If a robot overruns its turning range, a steel nose strikes a tube that folds up and takes the energy. This part closes the tube at each end. The tube is Ø60 mm outside, and its ends are bored to Ø55 mm, 11 mm deep. One end stands on a milled iron face with an M12 thread on the tube's axis; its socket screw goes in first and is later reached with a 10 mm key through the other end. The blow reaches 160 kN along the axis. The nose is 25 mm thick, so it crosses only the middle of the tube's end, and it first touches 9° out of square. A robot has two tubes, so 600 parts are needed a year, and they are replaced after a crash.

The same plug serves both ends, which makes one turned part of C45, stronger than the mild tube that has to fold. A flange of Ø60 x 6 mm lies between the tube's end and the nose or the iron face. On the iron the blow comes from the tube's wall at the rim, and the flange spreads it at 45° over a ring of Ø43 to Ø58 mm. That is 160 kN on about 1,190 mm², or 135 MPa, and ductile iron yields at about 300 MPa.

At the head the whole plug, 16 mm thick with its spigot, bridges from the nose to the tube's wall. About 57 kN pull on each side, 10.6 mm beyond the nose's edge, and bend a section of 49 x 16 mm with 290 MPa. Normalised C45 yields at 305 MPa, so the spigot must not become shorter. The first touch, out of square, may dent the rim, which does no harm in a part that is replaced after a crash.

A spigot of Ø55.06 mm is pressed into the tube. It is 10 mm long in a seat of 11 mm, so the flange bears and not the spigot's end. The 13.5 mm hole passes the M12 screw at the foot and the key at the head. Blackening is enough inside the base.

The part in FreeCAD (millimetres):

```python
"""Crush plug."""

import math
import FreeCAD as App
import Part
from FreeCAD import Vector

CLEAR = {4: 4.5, 5: 5.5, 6: 6.6, 8: 9, 10: 11, 12: 13.5, 16: 17.5, 20: 22, 24: 26}
CRUSH_D = 60
CRUSH_PLUG_T = 6
CRUSH_SEAT = (55, 10)
CRUSH_SEAT_R = CRUSH_SEAT[0] / 2
CRUSH_PLUG_LENGTH = CRUSH_PLUG_T + CRUSH_SEAT[1]
CRUSH_PLUG = [(CLEAR[12] / 2, CRUSH_PLUG_LENGTH), (CRUSH_SEAT_R + 0.03, CRUSH_PLUG_LENGTH, 1), (CRUSH_SEAT_R + 0.03, CRUSH_PLUG_T), (CRUSH_D / 2, CRUSH_PLUG_T, 0.3), (CRUSH_D / 2, 0, 1), (CLEAR[12] / 2, 0)]


def chamfered(section):
    points = []
    for k, (r, z, *edge) in enumerate(section):
        for other in (section[k - 1], section[(k + 1) % len(section)]) if edge else [None]:
            share = edge[0] / math.dist(other[:2], (r, z)) if edge else 0
            points.append((r + (other[0] - r) * share, z + (other[1] - z) * share) if edge else (r, z))
    return points


def turned(section):
    """A half section (radius, z, chamfer) revolved about z."""
    points = [Vector(r, 0, z) for r, z in chamfered(section)]
    face = Part.Face(Part.makePolygon(points + points[:1]))
    return face.revolve(Vector(0, 0, 0), Vector(0, 0, 1), 360)


def make_crush_plug():
    return turned(CRUSH_PLUG)


result = make_crush_plug()
Part.show(result)
```
